- Job: keep a printer's upright square to the base rail that it stands on, and stop the printer's beam at the bottom of its travel.
- Datum: the inside corner where the upright's front face meets the rail's top.
- Upright and rail are both 40 wide. Each has a slot along the middle of its face, 6.2 at the neck, for M5 nuts.
- The beam's carriage comes down in front of the upright. Its lower edge is a steel plate 76 wide, from 6 to 9 ahead of the upright's face. It must stop 65 above the rail.
- Worst load: both lifting motors stalled against one bracket, 137 N, plus 21 N of weight.
- Screws must be reachable from the front and from above with a hand key.
- 2,000 a year, for indoor use.

The stop sets two sizes at once. The bracket is 65 high, and its upright leg must be thick enough for a plate edge 6 to 9 out from the upright to land on it. I make the leg 11 thick with 1 mm rounded corners, which leaves a flat from 1 to 10. Over a width of 34 the contact is 3 x 34 = 102 mm², so 158 N presses with only 1.5 MPa.

A bent sheet bracket would have too thin an edge to catch the plate. An angle extruded in 6063-T6 has the thickness and a square corner without machining, and each piece is a 34 mm slice with three drilled holes.

Two M5 holes at 30 and 53 hold the upright, and one at 31 holds the 42 mm foot. The upper screw's head ends below the stop face. A 12 mm radius fills the inner corner, where the angle would otherwise open.

CAD program (CadQuery, mm):

```python
"""Stiffening bracket."""

import cadquery as cq

CLEAR = {2: 2.2, 3: 3.4, 4: 4.5, 5: 5.5, 8: 9}
KNEE_L, KNEE_H, KNEE_T, KNEE_W, KNEE_UP, KNEE_OUT = 42, 65, 11, 34, (30, 53), 31


def knee_section():
    return cq.Workplane("XY").polyline(
        [(0, 0), (KNEE_L, 0), (KNEE_L, KNEE_T), (KNEE_T, KNEE_T), (KNEE_T, KNEE_H), (0, KNEE_H)]
    ).close()


def make_stiffening_bracket():
    """Holds an upright square to its side rail; its top is the beam's lower stop. Drawn from the inside corner of upright and rail, at the middle of its width, with x ahead and y up."""
    knee = (
        knee_section()
        .extrude(KNEE_W / 2, both=True)
        .edges("|Z and (<X or <Y or >Y)")
        .fillet(1)
        .edges(cq.selectors.NearestToPointSelector((KNEE_L, KNEE_T, 0)))
        .fillet(3)
        .edges(cq.selectors.NearestToPointSelector((KNEE_T, KNEE_T, 0)))
        .fillet(12)
    )
    upright_holes = (
        cq.Workplane("YZ")
        .pushPoints([(y, 0) for y in KNEE_UP])
        .circle(CLEAR[5] / 2)
        .extrude(KNEE_T)
    )
    rail_hole = cq.Workplane("XZ").center(KNEE_OUT, 0).circle(CLEAR[5] / 2).extrude(-KNEE_T)
    return knee.cut(upright_holes).cut(rail_hole)


result = make_stiffening_bracket()
```
